A gas strut's lower pivot is fixed to a cabinet side by a plate. Datum is the pivot's axis, square to the wood. A collar with an 18.5 mm foot stands on the plate, its foot 4.5 mm off the wood; a 4.3 mm rivet goes through both, and its tail, 7 mm across and 1.6 mm high, lies behind the plate. The strut pushes with up to 223 N, parallel to the wood and 14 mm above it. Fixing is by 4 mm screws with 8 mm pan heads, in pairs 32 mm apart; the fitter must be able to shift the plate ± 5 mm along such a pair and then lock it. It is visible in a kitchen; 500,000 a year.

The tail needs a hollow and the collar a raised seat, and one pressed boss gives both. I use 1.5 mm S235, stamped, embossed and plated bright. Raised by 3 mm, the centre puts the collar at 4.5 mm and leaves 1.4 mm between tail and wood. Its flat top is about 20 mm across, enough for the 18.5 mm foot. The boss runs on as a rib to the narrow edge; walls sloped at 55° and rounded bends let the sheet draw without tearing.

Two slots, 19 × 5 mm, lie 16.5 mm to one side of the pivot and give a 4 mm screw ± 7.5 mm. Two round 5 mm holes, 18 mm to the other side, lock the setting. Both pairs have the 32 mm pitch, and the heads sit flat beside the boss. The strut's moment, 223 × 14 = 3,120 N·mm, acts on rows 34.5 mm apart, or about 90 N a row. The outline widens from 40 to 59.5 mm to enclose the slots.

CAD program (FreeCAD, mm):

```python
"""Cabinet plate."""

from math import atan2, degrees, radians, sqrt, tan
import FreeCAD as App
import Part
from FreeCAD import Vector

axis_z = 14
rivet_hole = 4.5
sheet = 1.5
plate_back, plate_front, plate_narrow, plate_wide, plate_r = 24, 22.5, 40, 59.5, 5
screw_pitch = 32
slot_x, slot_len, slot_w, hole_x = 16.5, 19, 5, -18  # holes and slots take 4 mm pan-head screws
boss_r, rib_w, boss_h, boss_slope, boss_blend, waist_r = 13, 20.5, 3, 55, 1.5, 4

up = Vector(0, 0, 1)


def prism(points, direction):
    return Part.Face(Part.makePolygon(points + points[:1])).extrude(direction)


def embossed(lift, size=90, depth=10):
    """A block whose top is the plate's underside (lift 0) or its face (lift = sheet); the rib runs on past the plate."""
    grow = lift * tan(radians(boss_slope / 2))
    r, half_w = boss_r + grow, rib_w / 2 + grow
    rib_end = -size / 2
    top = lift + boss_h
    inset = boss_h / tan(radians(boss_slope))

    # centre of the waist fillet
    waist_y = rib_w / 2 + waist_r
    waist_x = -sqrt((boss_r + waist_r) ** 2 - waist_y ** 2)

    base = Part.makeBox(size, size, depth + lift, Vector(-size / 2, -size / 2, -depth))

    # the boss spans the angle between the two waist centres
    angle = degrees(atan2(waist_y, waist_x))
    boss = Part.makeCone(r, r - inset, boss_h, Vector(0, 0, lift), up, 2 * angle)
    boss = boss.rotated(Vector(0, 0, 0), up, -angle)

    waist = prism([Vector(0, 0, lift), Vector(waist_x, waist_y, lift),
                   Vector(waist_x, -waist_y, lift)], Vector(0, 0, boss_h))
    for y in (-waist_y, waist_y):
        waist = waist.cut(Part.makeCone(waist_r - grow, waist_r - grow + inset, boss_h,
                                        Vector(waist_x, y, lift)))

    rib = prism([Vector(rib_end, -half_w, lift), Vector(rib_end, half_w, lift),
                 Vector(rib_end, half_w - inset, top), Vector(rib_end, -half_w + inset, top)],
                Vector(waist_x - rib_end, 0, 0))

    block = base.multiFuse([boss, waist, rib]).removeSplitter()

    def outline(z):
        """Edges of the embossing at height z, without those on the sides of the block."""
        return [e for e in block.Edges
                if all(abs(v.Z - z) < 1e-4 for v in e.Vertexes)
                and any(abs(v.X) < size / 2 - 1e-4 for v in e.Vertexes)]

    block = block.makeFillet(boss_blend + lift, outline(top))
    return block.makeFillet(boss_blend + sheet - lift, outline(lift))


def hole(x, y, d):
    return Part.makeCylinder(d / 2, axis_z, Vector(x, y, -sheet))


def slot(x, y):
    """A slot along Y."""
    r, h, z = slot_w / 2, (slot_len - slot_w) / 2, -sheet
    a, b = Vector(x + r, y - h, z), Vector(x + r, y + h, z)
    c, d = Vector(x - r, y + h, z), Vector(x - r, y - h, z)
    wire = Part.Wire([
        Part.LineSegment(a, b).toShape(),
        Part.Arc(b, Vector(x, y + h + r, z), c).toShape(),
        Part.LineSegment(c, d).toShape(),
        Part.Arc(d, Vector(x, y - h - r, z), a).toShape(),
    ])
    return Part.Face(wire).extrude(Vector(0, 0, axis_z))


face, underside = embossed(sheet), embossed(0)
plate = prism([Vector(-plate_back, -plate_narrow / 2, 0), Vector(plate_front, -plate_wide / 2, 0),
               Vector(plate_front, plate_wide / 2, 0), Vector(-plate_back, plate_narrow / 2, 0)],
              Vector(0, 0, axis_z))
corners = [e for e in plate.Edges if abs(e.Vertexes[0].Z - e.Vertexes[-1].Z) > 1]
plate = plate.makeFillet(plate_r, corners).common(face).cut(underside)

result = plate.cut(hole(0, 0, rivet_hole))
for y in (-screw_pitch / 2, screw_pitch / 2):
    result = result.cut(slot(slot_x, y))
    result = result.cut(hole(hole_x, y, slot_w))
result = result.removeSplitter()

Part.show(result)
```
